Where the power cable enters a motor's side, a fitting must hold it and cover the opening. Datum: the flat side face; x runs to the rear from the fitting's front end, z outward.

- Cable 8 mm, its axis at z = 5.5, arriving along +x. Its jacket ends at x = 10.
- A rubber sleeve round it, 8 long between its flanges, 10.6 wide with a round top, is to be squeezed by 0.3 on each side.
- Four 2 mm cores then turn inward at a radius of 6, through an opening 7.6 × 12 centred at x = 14.6.
- Threads M3, 5.3 deep, at x = 11.5, y = ±10.7, their first 1.6 mm broken by grooves in the face; screws M3 × 8, heads 5.6.
- A rubber plate round the opening, 16.6 square and centred at x = 11.5, stands 0.3 proud and must be pressed flat.
- Pull 100 N, twist 0.35 N m; 100 °C; 310 V inside, so it must not feed a flame.
- Room: 30 long, 40 wide, 15 high. 3,000 a year.

A moulding in flame-retardant nylon with 30% glass insulates and stays stiff at 100 °C, which the squeezed rubber needs. Two mould halves part at the base, so everything inside opens downward.

The front has an arched mouth 10 mm wide. It closes on the 10.6 mm sleeve as the screws draw the block down, and the sleeve's flanges catch on both sides of it. Behind the mouth is a room to x = 18, where the cores make their turn with about 1 mm to spare.

The block is 22.5 long, 31 wide at the base and 12.5 high. Its sides lean in to 14 mm at the top, because only the screws need the wide foot. Their heads sit at z = 3.5, in recesses open to the side. An M3 × 8 then reaches 4.5 mm in, of which 2.9 mm is full thread. Hollows beside the screws take out the thickest lumps. About 5 mm is left in the shoulders beside the mouth and 4.5 mm behind the room, against walls of about 2 mm, so expect sink marks there. On the first mouldings, check that the base behind the room is flat enough to press the rubber plate.

The model, in CadQuery:

```python
"""Outlet block."""

import math
import cadquery as cq

OUTLET_Z, OUTLET_L, OUTLET_H = 133, 22.5, 12.5
OUTLET_W, OUTLET_TOP_W, OUTLET_TOP_L, OUTLET_HEEL = 31, 14, 15, 5.5
OUTLET_SCREW_Y, OUTLET_SCREW_Z, OUTLET_SEAT_H, OUTLET_SINK_D = 10.7, 144.5, 3.5, 6.4
OUTLET_WALL, OUTLET_ROOM_W, OUTLET_ROOM_L = 2, 12, 18
POWER_H = 5.5
GRIP_W = 10
GRIP_L = 8


def polar(radius, degrees):
    return radius * math.cos(math.radians(degrees)), radius * math.sin(math.radians(degrees))


def arch(width, height):
    """The mouth of the outlet: round about the cable, flaring to its base."""
    r = width / 2
    x, y = polar(r, 2)
    return (
        cq.Workplane("YZ")
        .moveTo(-x, height + y)
        .lineTo(-r - 0.2, 0)
        .lineTo(r + 0.2, 0)
        .lineTo(x, height + y)
        .threePointArc((0, height + r), (-x, height + y))
        .close()
    )


def outlet_room():
    slope = (OUTLET_H - OUTLET_HEEL) / (OUTLET_L - OUTLET_TOP_L)
    top, knee, w = OUTLET_H - 1.8, OUTLET_TOP_L - 0.8, OUTLET_ROOM_W / 2 + 0.15
    section = (
        cq.Workplane("YZ")
        .polyline([(-w, -1), (w, -1), (w - 0.25, OUTLET_H), (0.25 - w, OUTLET_H)])
        .close()
        .extrude(OUTLET_L)
    )
    room = (
        cq.Workplane("XZ")
        .polyline([
            (GRIP_L, 0),
            (OUTLET_ROOM_L, 0),
            (OUTLET_ROOM_L - 0.2, top - slope * (OUTLET_ROOM_L - knee)),
            (knee, top),
            (GRIP_L + 0.2, top),
        ])
        .close()
        .extrude(OUTLET_W, both=True)
        .edges("|Y and (not <Z)")
        .edges("not <X")
        .fillet(1)
        .intersect(section)
        .union(arch(GRIP_W, POWER_H).extrude(GRIP_L + 1, both=True))
    )
    for side in (1, -1):  # cored beside the screws
        for x, length, height in ((4.4, 5, 5), (18.4, 4.2, 4.2)):
            sections = []
            for z, shrink in ((0, 0), (height, 0.2)):
                inner = w + 1.8 + shrink
                outer = OUTLET_W / 2 - OUTLET_WALL - z * (OUTLET_W - OUTLET_TOP_W) / 2 / OUTLET_H
                sketch = cq.Sketch().rect(length - 2 * shrink, outer - inner).vertices().fillet(0.6)
                sections.append(sketch.moved(cq.Location(cq.Vector(x, side * (inner + outer) / 2, z))))
            room = room.union(cq.Workplane("XY").placeSketch(*sections).loft())
    return room


def outlet_body():
    base, top = OUTLET_W / 2, OUTLET_TOP_W / 2
    section = (
        cq.Workplane("YZ")
        .polyline([(-base, 0), (base, 0), (top, OUTLET_H), (-top, OUTLET_H)])
        .close()
        .extrude(OUTLET_L)
    )
    return (
        cq.Workplane("XZ")
        .polyline([
            (0, 0),
            (OUTLET_L, 0),
            (OUTLET_L - 0.2, OUTLET_HEEL),
            (OUTLET_TOP_L, OUTLET_H),
            (0.4, OUTLET_H),
        ])
        .close()
        .extrude(OUTLET_W, both=True)
        .edges("|Y and (not <Z)")
        .fillet(0.8)
        .intersect(section)
    )


sinks = (
    cq.Workplane("XY", origin=(0, 0, OUTLET_SEAT_H))
    .pushPoints([(OUTLET_SCREW_Z - OUTLET_Z, side * (OUTLET_SCREW_Y + 2)) for side in (1, -1)])
    .slot2D(4 + OUTLET_SINK_D, OUTLET_SINK_D, 90)
    .extrude(OUTLET_H, taper=-1)
)
screw_hole = cq.Solid.makeCone(1.75, 1.7, OUTLET_SEAT_H)
screw_holes = (
    cq.Workplane("XY")
    .pushPoints([(OUTLET_SCREW_Z - OUTLET_Z, side * OUTLET_SCREW_Y) for side in (1, -1)])
    .eachpoint(lambda loc: screw_hole.moved(loc))
)

result = outlet_body().cut(outlet_room()).cut(sinks).cut(screw_holes)
```
